Please design the body of a 250 mL volumetric flask. We need 20,000 a year from a glassworks whose blown walls vary by a few tenths of a millimetre.

Take the mouth plane as datum. A ground glass stopper seats there: taper 1:10 on the diameter, 19.7 mm at the datum, nominally 17 mm long, with its rounded tip 19.5 mm down. It is pushed in with 8 N.

The body holds 250 ±0.20 mL at 20 °C, read at a ring mark all round, 0.6 mm wide at most. The mark lies at least 45 mm below the datum and 10 mm above the bulb. The bore there is 18.5 mm at most and passes a 15 mm pipette.

Empty and open, it stands on a 15° slope. Full and held level by its neck, it puts 445 N mm on the neck. It meets acids, solvents and a 121 °C autoclave. Room: 95 mm across, 255 mm high.

The level must show 0.20 mL, so a bulb carries most of the volume and a 17 mm bore measures the rest at 0.227 mL per millimetre.

The body is borosilicate glass. The bulb is blown in a mould, 82 mm across with a 2.1 mm wall, and a drawn tube neck is fused on. A tenth of a millimetre of bulb wall shifts the level by 8.5 mm, so each ring is etched at its own measured height. It is nominally near 134 mm above the bench, on a neck that allows 97 to 184 mm. The groove is only 0.04 mm deep and round-bottomed. The 20 mm tube sees 445 / 375 = 1.2 MPa.

The socket is ground, with a 1.5 mm wall. Below it the neck swells to 21 mm inside, so the grinding tool runs out without cutting a step. A bead thickens the rim.

The base is domed 2.9 mm and stands on a 49 mm ring. Empty, the flask tips at about 21°.

The model, in OpenSCAD:

```openscad
// Flask, upright on the bench at z = 0; the mouth plane, the brief's datum, is at z = HEIGHT.

$fn = 180;

JOINT_R = 19.7 / 2;
JOINT_L = 17;
TAPER = 1 / 10;  // on the diameter
RUN_OUT = 2;  // rounded length past the small end
LEAD_IN = 0.7;  // radius at the mouth
BODY_R = 82 / 2;
BELLY_Z = 26.5;
BELLY_CURVE = 31;  // below the widest line; above it the belly is a sphere
HEEL_CURVE = 5;
DOME_CURVE = 100;  // pushed-up base
SHOULDER_ANGLE = 32.5;
SEAM_CURVE = 2;
BULB_WALL = 2.1;
HEIGHT = 229;
NECK_R = 20 / 2;
NECK_WALL = 1.5;
BORE_R = NECK_R - NECK_WALL;
SWELL_R = 12.5;  // to the corner, before rounding
SWELL_FOOT_Z = 200;
SWELL_Z = 207.5;
SWELL_INSIDE_Z = 207.2;  // keeps the wall even
SWELL_CURVE = 5;
SWELL_BLEND = 15;
THROAT_Z = 211;
THROAT_CURVE = 1.5;
SOCKET_WALL = 1.5;
RIM_R = 25 / 2;
BEAD = 2;  // radius of the rim's section
CAPACITY_ML = 250;
MENISCUS_ML = 0.25;  // water that stands above the bottom of the meniscus
RING_W = 0.4;
RING_DEPTH = 0.04;  // a round-bottomed frosting that leaves no notch in the neck

STEP = 360 / $fn;  // degrees between points on an arc
FINE_STEP = 0.1;  // for measuring the volume

function dir(a) = [cos(a), sin(a)];
function heading(p, q) = atan2(q[1] - p[1], q[0] - p[0]);

// Points on an arc between two angles; first = 1 leaves out the starting point.
function arc(centre, r, from, to, step, first = 0) =
    let (n = ceil(abs(to - from) / step))
    [for (i = [first:n]) centre + r * dir(from + (to - from) * i / n)];

// Arc that rounds the corner p between a and b.
function fillet(a, p, b, r, step) =
    let (
        h1 = heading(a, p),
        h2 = heading(p, b),
        side = sign(h2 - h1),
        start = p - r * tan(abs(h2 - h1) / 2) * dir(h1)
    )
    arc(start + side * r * dir(h1 + 90), r, h1 - side * 90, h2 - side * 90, step);

// Radius of the joint, z above its wide end.
function cone_r(z) = JOINT_R + z * TAPER / 2;

// Height of the bulb's conical shoulder at a radius.
function shoulder_z(r, wall = 0) =
    BELLY_Z + (BODY_R - wall - r * cos(SHOULDER_ANGLE)) / sin(SHOULDER_ANGLE);

// Rounded corners (r, z, radius) of straight lines from start to end.
function rounded(start, corners, end, step) =
    let (p = concat([start], [for (c = corners) [c[0], c[1]]], [end]))
    [for (i = [1:len(corners)])
        each fillet(p[i - 1], p[i], p[i + 1], corners[i - 1][2], step)];

// Dome, heel and belly, a wall's thickness inside the mould.
function bulb_line(wall = 0, step = STEP) =
    let (
        belly = acos((BELLY_Z - HEEL_CURVE) / (BELLY_CURVE - HEEL_CURVE)),
        standing_r = BODY_R - BELLY_CURVE + (BELLY_CURVE - HEEL_CURVE) * sin(belly),
        dome = asin(standing_r / (DOME_CURVE + HEEL_CURVE)),
        dome_z = (DOME_CURVE + HEEL_CURVE) * (1 - cos(dome))
    )
    concat(
        [[0, dome_z + wall]],
        arc([0, dome_z - DOME_CURVE], DOME_CURVE + wall, 90, 90 - dome, step, 1),
        arc([standing_r, HEEL_CURVE], HEEL_CURVE - wall, -90 - dome, belly - 90, step, 1),
        arc([BODY_R - BELLY_CURVE, BELLY_Z], BELLY_CURVE - wall, belly - 90, 0, step, 1),
        arc([0, BELLY_Z], BODY_R - wall, 0, SHOULDER_ANGLE, step, 1)
    );

// Outside of the flask, from the middle of the base to the top of the rim.
function outside(step = STEP) =
    let (
        bulb = bulb_line(0, step),
        bead_centre = [RIM_R - BEAD, HEIGHT - BEAD],
        bead = bead_centre + BEAD * dir(-45),
        socket_r = cone_r(-2 * BEAD) + SOCKET_WALL
    )
    concat(
        bulb,
        rounded(bulb[len(bulb) - 1], [
            [NECK_R, shoulder_z(NECK_R), SEAM_CURVE],
            [NECK_R, SWELL_FOOT_Z, SWELL_BLEND],
            [SWELL_R, SWELL_Z, SWELL_CURVE],
            [cone_r(THROAT_Z - HEIGHT) + SOCKET_WALL, THROAT_Z, THROAT_CURVE],
            [socket_r, bead[1] - (bead[0] - socket_r), SOCKET_WALL]
        ], bead, step),
        arc(bead_centre, BEAD, -45, 90, step)
    );

// Inside of the flask, from the middle of the base to the top of the rim.
function inside(step = STEP) =
    let (
        bulb = bulb_line(BULB_WALL, step),
        depth = JOINT_L + RUN_OUT,
        throat = [cone_r(-depth), HEIGHT - depth],
        mouth = [cone_r(-LEAD_IN), HEIGHT - LEAD_IN],
        rim = [RIM_R - BEAD, HEIGHT],
        along = heading(throat, mouth),
        chord = heading(mouth, rim),
        mouth_curve = norm(rim - mouth) / (2 * sin(along - chord))
    )
    concat(
        bulb,
        rounded(bulb[len(bulb) - 1], [
            [BORE_R, shoulder_z(BORE_R, BULB_WALL), SEAM_CURVE + NECK_WALL],
            [BORE_R, SWELL_FOOT_Z, SWELL_BLEND + NECK_WALL],
            [SWELL_R - NECK_WALL, SWELL_INSIDE_Z, SWELL_CURVE - NECK_WALL],
            [throat[0], throat[1], THROAT_CURVE + NECK_WALL]
        ], mouth, step),
        arc(mouth + mouth_curve * dir(along - 90), mouth_curve,
            along + 90, 2 * chord - along + 90, step)
    );

// Volume inside a revolved line, up to a level in the straight neck.
function volume(line, level) =
    let (slices = [for (i = [1:len(line) - 1])
        let (a = line[i - 1], b = line[i])
        PI / 3 * (min(b[1], level) - min(a[1], level))
            * (a[0] * a[0] + a[0] * b[0] + b[0] * b[0])])
    slices * [for (s = slices) 1];

// Upper edge of the ring: where the bottom of the meniscus stands at the nominal volume.
function ring_z() =
    let (level = HEIGHT / 2)
    level + ((CAPACITY_ML - MENISCUS_ML) * 1000 - volume(inside(FINE_STEP), level))
        / (PI * pow(BORE_R, 2));

// Round edge of the diamond wheel that etches the ring into the neck.
module ring_groove() {
    wheel_r = (pow(RING_W / 2, 2) + pow(RING_DEPTH, 2)) / (2 * RING_DEPTH);
    translate([NECK_R - RING_DEPTH + wheel_r, ring_z() - RING_W / 2])
        circle(r = wheel_r);
}

module flask() {
    outer = outside();
    inner = inside();
    rotate_extrude()
        difference() {
            // both lines end at the same point on the rim
            polygon(concat(outer, [for (i = [len(inner) - 2:-1:0]) inner[i]]));
            ring_groove();
        }
}

flask();
```
